A robot's welded diesel tank holds just under 100 litres. This part closes its underside and one long side. A matching half closes the top and the other long side.

- Two end plates, 290 mm wide and 610 mm high, stand 574 mm apart and close the ends.
- The tank stands on two feet under its ends, 20 mm clear of the deck; the floor between them is free.
- A threaded drain boss, 45 mm outside, is welded underneath, on the centre line and 170 mm from the middle toward one end. Fuel must reach it.
- Load: up to 950 mm of diesel, as the filler neck can stand full above the tank, and shocks from driving over rubble.
- Every seam must be tight, so the fewer the better.
- 60 tanks a year.

Making floor and wall from one sheet turns a long seam into a bend. With a matching half, the tank's four long edges need only two welds.

The floor is 287 mm wide, the wall 607 mm high and both are 574 mm long, to fit between the end plates. Each free edge stops 3 mm short of the outside. It therefore meets the other half corner to corner and leaves an open groove that is filled from outside.

At rest, 0.95 m of diesel presses on the floor with 8 kPa. On a floor 284 mm wide in 3 mm sheet this makes about 0.61 × 0.008 × 284² / 3² = 44 MPa. The wall, 574 mm long and 604 mm high inside, bears 5.3 kPa at mid-height, which makes about 0.31 × 0.0053 × 574² / 3² = 60 MPa. S235 yields at 235 MPa, which leaves a margin of 3.9 for shocks.

A 20 mm hole opens into the drain boss. The blank is laser-cut and folded once, with a 3 mm inner radius, and painted after the tank is welded.

CAD program (CadQuery, mm):

```python
"""Fuel tank floor."""

import cadquery as cq

TANK_WIDE, TANK_LONG, TANK_HIGH = 290, 580, 610
TANK_T = 3
DRAIN_IN = 120
DRAIN_THREAD = 16

x, z = TANK_WIDE / 2, TANK_HIGH / 2
tank_drain = (0, DRAIN_IN - TANK_LONG / 2)

# Floor and one wall; the other angle is the same one, turned over.
result = (
    cq.Workplane("XZ")
    .polyline([
        (TANK_T - x, -z),
        (x, -z),
        (x, z - TANK_T),
        (x - TANK_T, z - TANK_T),
        (x - TANK_T, TANK_T - z),
        (TANK_T - x, TANK_T - z),
    ])
    .close()
    .extrude(TANK_LONG / 2 - TANK_T, both=True)
    # The bend: inner radius TANK_T
    .edges(cq.selectors.NearestToPointSelector((x - TANK_T, 0, TANK_T - z)))
    .fillet(TANK_T)
    .edges(cq.selectors.NearestToPointSelector((x, 0, -z)))
    .fillet(2 * TANK_T)
    .copyWorkplane(cq.Workplane("XY"))
    .pushPoints([tank_drain])
    .hole(DRAIN_THREAD + 4)
)
```
